- The job: carry one side of a small sliding carriage on a Ø1.5 mm carbon rod, while letting the rod sit a little left or right. The carriage is located sideways elsewhere.
- Datum: rod axis, at the middle of the carriage block.
- The block is 8.2 mm long, with a flat groove 2.1 mm wide whose roof is 1.10 mm above the axis. Allow 0.05 mm for epoxy.
- A Ø1 mm pin crosses the block at mid-length, and its underside is 1.0 mm above the axis, below the groove's roof.
- Upward spring force on the rod 3.2 N, plus 0.3 N from the payload and carriage.
- Dry sliding at 10 mm/s with fine slip at 50 kHz.
- For 300 stages a year.

The pin dips 0.1 mm below the groove's roof, so one long liner would foul it. A short piece on each side of the pin solves that and gives the carriage two spaced bearing points.

Each is a plain rectangle, 2.5 mm along the rod and 1.9 mm wide. From the pin's side to the block's end there is 3.6 mm, so 2.5 mm fits easily. The width leaves 0.1 mm on each side in the groove for surplus epoxy, and the flat face lets the rod settle where it likes.

From rod to roof is 1.10 − 0.75 = 0.35 mm, which is 0.3 mm of metal and 0.05 mm of epoxy. The material is 304 stainless, laser-cut from strip, tumbled and polished, because the carbon rod would wear bare aluminium. Each liner carries about 3.5 / 2 = 1.8 N.

The model, in CadQuery:

```python
"""Flat liner. The origin is the middle of the face that bears on the rod: 0.75 mm above the rod's axis,
and 2.75 mm along it from the middle of the block, one liner each way. y runs along the rod, z up to the groove's roof."""

import cadquery as cq

LINER_T = 0.3
LINER_LAND = 2.5
FLAT_LINER_W = 1.9

liner = cq.Workplane("XY").box(FLAT_LINER_W, LINER_LAND, LINER_T, centered=(True, True, False))

result = liner
```
